An ultrasonic rangefinder has to hang at the edge of a robot's top plate, square to the edge, and come off by hand. Datum: on the plate's edge, 12.5 mm below its underside, level with the rangefinder's middle; y outwards, mm.

The plate is steel, 2 thick. A slot, 53 long and 3.5 wide, runs parallel to the edge with its middle at y −10. Three disc magnets, 10 across and 3 thick, are to grip the plate there.

The rangefinder's board is 45 x 20, its back at y 3. Chips stand 1.6 off the back. A four-pin header, 10 wide, sits 8.3 below the middle, and its plug reaches back to y −13; some boards have the header angled downwards instead. Two clamps hold the board with M3 screws 27 either side of the middle.

A tyre passes 18.5 below the middle. The rangefinder weighs about 10 g. We need 300 a year.

Little force acts here; aim is what counts. The holder is a PETG print, laid on its front face, which is flat from end to end.

The front is a frame 8 mm thick and 25 high with pointed ends. A window of 41 x 17 mm clears the chips and leaves a narrow seat round the board. Below, the frame is open over 13 mm, which clears a straight header and its plug. The rangefinder is ordered with a straight header: header and plug are 16 mm long, so angled downwards they would reach 8.3 + 16 = 24.3 mm below the middle, 5.8 mm into the tyre. A board that comes with an angled header gets a straight one soldered in before it is fitted. The lower edge stays 6 mm above the tyre.

A shelf 4 mm thick reaches back under the plate. Its three magnet pockets, 10.2 mm across and 14 apart, lie level with the top, so the magnets touch the steel on both sides of the slot. The magnets are glued in: the pockets are 0.2 mm wider and open upwards, so loose magnets would stay on the plate and let the holder drop.

Magnets alone would let the holder twist. A 40 mm lip bears on the plate's edge, and keys 2.9 mm wide and 1 high stand in the slot between the magnets. The clamp screws go into heat-set inserts.

CAD program (FreeCAD, mm):

```python
"""Rangefinder holder. The origin is on the top plate's edge, at the height of the rangefinder's middle."""

import math

import FreeCAD as App
import Part
from FreeCAD import Vector

SIDES = (-1, 1)
insert_d = 4
magnet_d, magnet_h, magnet_play = 10, 3, 0.2
sheet_t = 2
deck_z, post_h = 72, 54
deck_top = deck_z + sheet_t
lid_z = deck_top + post_h
slot_w, slot_inset = 3.5, 10
sonar_z = 115.5
sonar_back = 3
holder_l, holder_shoulder, holder_back, holder_tip_r = 67, 23, -5, 5
holder_lip_l, shelf_l, shelf_back, shelf_magnet_pitch = 40, 43, -16.5, 14
holder_window = (41, 17)
clamp_screw_x = 27
holder_key_h, holder_key_play = 1, 0.3  # keys in the top plate's slot, between the magnets
header_gap = 13  # for a straight header; an angled one would reach the tyre


def pointed_outline(height):
    """The outline of the holder and its clamps, about the rangefinder's middle."""
    slope = math.atan2(height / 2, holder_l / 2 - holder_shoulder)
    centre_x = holder_l / 2 - holder_tip_r / math.sin(slope)
    tip_x = centre_x + holder_tip_r
    x = centre_x + holder_tip_r * math.sin(slope)  # where the rounded tip meets the slopes
    z = holder_tip_r * math.cos(slope)
    upper = Part.makePolygon([
        Vector(x, 0, z),
        Vector(holder_shoulder, 0, height / 2),
        Vector(-holder_shoulder, 0, height / 2),
        Vector(-x, 0, z),
    ])
    left_tip = Part.Arc(Vector(-x, 0, z), Vector(-tip_x, 0, 0), Vector(-x, 0, -z)).toShape()
    lower = Part.makePolygon([
        Vector(-x, 0, -z),
        Vector(-holder_shoulder, 0, -height / 2),
        Vector(holder_shoulder, 0, -height / 2),
        Vector(x, 0, -z),
    ])
    right_tip = Part.Arc(Vector(x, 0, -z), Vector(tip_x, 0, 0), Vector(x, 0, z)).toShape()
    return Part.Face(Part.Wire(upper.Edges + [left_tip] + lower.Edges + [right_tip]))


top = lid_z - sonar_z
holder_t = sonar_back - holder_back
window_l, window_h = holder_window

plate = pointed_outline(2 * top).translated(Vector(0, sonar_back, 0)).extrude(Vector(0, -holder_t, 0))
window = Part.makeBox(window_l, holder_t + 2, window_h, Vector(-window_l / 2, holder_back - 1, -window_h / 2))
header = Part.makeBox(header_gap, holder_t + 2, top + 1, Vector(-header_gap / 2, holder_back - 1, -top - 1))
plate = plate.cut(window).cut(header)

# the lip squares it to the plate's edge
lip = Part.makeBox(holder_lip_l, sonar_back - 0.1, sheet_t, Vector(-holder_lip_l / 2, 0.1, top))

shelf = Part.makeBox(
    shelf_l, holder_back - shelf_back, top - window_h / 2, Vector(-shelf_l / 2, shelf_back, window_h / 2)
)

# the keys and the lip keep its aim
key_w = slot_w - 2 * holder_key_play
keys = Part.makeBox(shelf_l, key_w, holder_key_h, Vector(-shelf_l / 2, -slot_inset - key_w / 2, top))

holder = plate.multiFuse([lip, shelf, keys]).removeSplitter()

for k in (-1, 0, 1):
    holder = holder.cut(Part.makeCylinder(
        (magnet_d + magnet_play) / 2,
        magnet_h + holder_key_h,
        Vector(k * shelf_magnet_pitch, -slot_inset, top - magnet_h),
    ))
for s in SIDES:
    holder = holder.cut(Part.makeCylinder(
        insert_d / 2, holder_t + 2, Vector(s * clamp_screw_x, holder_back - 1, 0), Vector(0, 1, 0)
    ))

result = holder.removeSplitter()
Part.show(result)
```
